- Keeps four stiff insulated leads in order between a plug's outlet and a breaker's terminals.
- Leads: 4.2 mm over insulation. They leave the outlet side by side at 9 mm pitch and should fan out slightly. The comb sits about 25 mm above the outlet.
- It is pushed on from the side by hand, after the leads are finished with wide end collars, so it can't be threaded over them.
- Nothing else carries it: it must stay put on the leads by itself.
- Width available: 54 mm.
- Cabinet air up to 50 °C; flame-retardant.
- 20,000 a year.

Since the collars rule out closed holes, the comb is a row of four open clips on a thin bar. The clips stand at 11.5 mm pitch, which fans the leads out from 9 mm and keeps the whole inside 54 mm.

Each clip has a 4.0 mm bore, 0.2 mm under the lead, so it grips the insulation and carries its own small weight. The jaws are 1.2 mm thick and narrow to a throat of about 3.3 mm. The 4.2 mm lead snaps through and can't fall out. Flared lips guide it in.

PA6 V0 is tough enough for jaws that spring open. The clips are 6.5 mm high along the lead, while the bar between them is only 2.6 mm high and 1.4 mm thick. Injection moulding along the leads' direction, with the parting at the flat underside, forms every jaw without a slide.

The model, in CadQuery:

```python
"""Lead comb. Four clips with flared jaws, on a bar."""

from math import cos, radians, sin
import cadquery as cq

DRAFT = 0.6
PLAY = 0.2
LEAD_D = 4.2
COMB_PITCH = 11.5
COMB_H = 6.5
COMB_BAR_H = 2.6
COMB_BAR_T = 1.4
JAW_T, JAW_ANGLE, FLARE_R, FLARE_ANGLE, COMB_BORE = 1.2, 68, 2.4, 50, LEAD_D - PLAY
COMB_X = [(i - 1.5) * COMB_PITCH for i in range(4)]

r, a = (COMB_BORE + JAW_T) / 2, radians(JAW_ANGLE)
flare_x, flare_y = (r + FLARE_R) * sin(a), -(r + FLARE_R) * cos(a)
tip_a = radians(180 + FLARE_ANGLE)
mid_a = (radians(90 + JAW_ANGLE) + tip_a) / 2
neck_x, neck_y = r * sin(a), -r * cos(a)
mid_x, mid_y = flare_x + FLARE_R * cos(mid_a), flare_y + FLARE_R * sin(mid_a)
tip_x, tip_y = flare_x + FLARE_R * cos(tip_a), flare_y + FLARE_R * sin(tip_a)

clip = (
    cq.Workplane("XY")
    .moveTo(-tip_x, tip_y)
    .threePointArc((-mid_x, mid_y), (-neck_x, neck_y))
    .threePointArc((0, r), (neck_x, neck_y))
    .threePointArc((mid_x, mid_y), (tip_x, tip_y))
    .wire()
    .offset2D(JAW_T / 2)
    .extrude(COMB_H, taper=DRAFT)
)

comb = (
    cq.Workplane("XY")
    .rarray(COMB_PITCH, 1, len(COMB_X) - 1, 1)
    .rect(COMB_PITCH - 2 * r, COMB_BAR_T)
    .extrude(COMB_BAR_H, taper=DRAFT)
)
for x in COMB_X:
    comb = comb.union(clip.translate((x, 0, 0)))

result = comb
```
